The electronics that read a robot's motor angles sit in a square box on its column, and this closes it on top. From the box's centre, its rim measures 148 x 148 mm outside with 6 mm corners, is 5 mm wide along the sides, and has an M4 thread, 12 mm deep, in each corner, 66 mm out both ways. A flat rubber gasket 1 mm thick lies on the rim. The joint must keep out dust and hose water to IP65 while the column swings and stops hard. It is opened only for service; the plant builds 600 robots a year.

Four screws stand 132 mm apart, and between them only the lid's stiffness presses on the gasket. A flat 5 mm plate would bow there. I give the lid a rim 15 mm deep, which for the same width is 27 times as stiff as a 5 mm strip, and hollow out the rest to leave a 5 mm top.

Sand casting in A356 suits that shape at 600 a year. The sides have 1.2° of draft, and the rim is faced flat afterwards. It follows the box's rim, 5 mm wide, and widens into a post at each corner for the screw.

The M4 heads sink 5 mm into 8 mm counterbores, out of harm's way. That leaves 10 mm of lid under them, so an M4 x 20 screw passes the gasket and has 9 mm in the box. The screws stand outside the opening, so no hole leads in. The upper edges are rounded by 2 mm.

The model, in CadQuery:

```python
"""Box lid."""

from math import radians, tan
import cadquery as cq

STOCK = 3  # half the depth that a facing cut clears; the lid's rim has 2 cast on
DRAFT = 1.2  # degrees
METRIC = {3: (0.5, 5.5, 2.5, 3.4, 6.5), 4: (0.7, 7, 3, 4.5, 8), 5: (0.8, 8.5, 4, 5.5, 10), 6: (1, 10, 5, 6.6, 11), 8: (1.25, 13, 6, 9, 15),
          10: (1.5, 16, 8, 11, 18), 12: (1.75, 18, 10, 13.5, 20), 16: (2, 24, 14, 17.5, 26)}
BOX = 148
BOX_WALL = 5
LID_HEIGHT = 15
LID_SCREWS = 66

LID_SPOTS = [(sx * LID_SCREWS, sy * LID_SCREWS) for sx in (-1, 1) for sy in (-1, 1)]


def box_opening(inset=0):
    """Inside the wall, with a post in each corner for the lid's screws."""
    half, post = BOX / 2 - BOX_WALL - inset, LID_SCREWS - 6 - inset
    corners = [
        (half, post), (post, post), (post, half),
        (-post, half), (-post, post), (-half, post),
        (-half, -post), (-post, -post), (-post, -half),
        (post, -half), (post, -post), (half, -post),
    ]
    return cq.Sketch().polygon(corners + corners[:1]).vertices().fillet(4)


def hollow(rim, depth):
    """The room under a rim, with its draft and a bevel at its floor."""
    slope = tan(radians(DRAFT))
    return (
        cq.Workplane("XY", origin=(0, 0, rim))
        .placeSketch(
            box_opening(),
            box_opening(slope * depth).moved(cq.Location(cq.Vector(0, 0, depth - 2))),
            box_opening(slope * depth + 1.5).moved(cq.Location(cq.Vector(0, 0, depth))),
        )
        .loft(ruled=True)
    )


def lid_outside():
    return (
        cq.Workplane("XY", origin=(0, 0, -2))
        .placeSketch(cq.Sketch().rect(BOX, BOX).vertices().fillet(6))
        .extrude(LID_HEIGHT + 2, taper=DRAFT)
        .faces(">Z")
        .edges()
        .fillet(2)
    )


casting = lid_outside().cut(hollow(-2, LID_HEIGHT + 2 - BOX_WALL))
facing = cq.Workplane("XY", origin=(0, 0, -2 * STOCK)).box(BOX + 10, BOX + 10, 2 * STOCK, centered=(True, True, False))

result = (
    casting.cut(facing)
    .faces(">Z")
    .workplane(origin=(0, 0, LID_HEIGHT))
    .pushPoints(LID_SPOTS)
    .cboreHole(METRIC[4][3], METRIC[4][4], 5)
)
```
